When a towed cart snatches at the tail of a tugger, the nose tends to lift. Ballast under the front floor must hold it down.

- Mass: at least 14 kg, with its centre about 1150 mm ahead of the tail wheels.
- It hangs under a level 8 mm steel floor, 100 mm above the ground. The floor has four 9 mm holes, 70 mm apart along the vehicle and 220 mm across, centred on that point and reached from above.
- Room, from the holes' centre: 55 mm forward, where the front casters swing, and 60 mm back, where a bracket begins. The side walls are 182 mm to each side.
- Keep 35 mm or more above the ground.
- Allow for jolts of 3 g.
- Indoors, dry.
- 300 a year.

The room holds about 2.7 litres, so 14 kg needs a density above 5. Steel does it with stock bar; aluminium can't, and a cast block would need a pattern for no gain.

I saw 340 mm from 100 by 60 mm flat bar in S235. That is 2.04 litres, or 16 kg. The bar leaves 5 mm to the casters' swing, 12 mm to each wall and 40 mm above the ground.

Four blind M8 threads, 20 mm deep, match the floor's holes. The screws come from above, so nothing hangs below the bar. At 3 g the four together carry 470 N, which is little for M8.

The sawn ends stay as cut. The only machining is the four holes, and powder coat keeps off rust, with the threads masked.

The part in CadQuery (millimetres):

```python
"""Counterweight. A length of flat bar."""

import cadquery as cq

WEIGHT_X, WEIGHT_SIZE = 195, (100, 340, 60)  # 16 kg behind the front casters, against the cart's pull; WEIGHT_X runs from the side walls' front edge to the holes' centre, which is the part's origin
WEIGHT_SCREWS = [(WEIGHT_X + x, y) for x in (-35, 35) for y in (-110, 110)]


def tapped(points, d, depth):
    """Blind tapped holes: the thread, then three pitches of tap drill."""
    pitch = {3: 0.5, 4: 0.7, 5: 0.8, 6: 1, 8: 1.25}[d]
    core, floor = round(d - pitch + 0.01, 1), -depth - 3 * pitch
    tool = (
        cq.Workplane("XZ")
        .polyline([(0, floor - core * 0.3), (core / 2, floor), (core / 2, -depth), (d / 2, -depth), (d / 2, 0), (0, 0)])
        .close()
        .revolve(360, (0, 0, 0), (0, 1, 0))
        .val()
    )
    return cq.Workplane("XY").pushPoints(points).eachpoint(lambda loc: tool.moved(loc), combine=False)


weight = (
    cq.Workplane("XY")
    .rect(WEIGHT_SIZE[0], WEIGHT_SIZE[1])
    .extrude(-WEIGHT_SIZE[2])
    .cut(tapped([(x - WEIGHT_X, y) for x, y in WEIGHT_SCREWS], 8, 20).combine())
)

result = weight
```
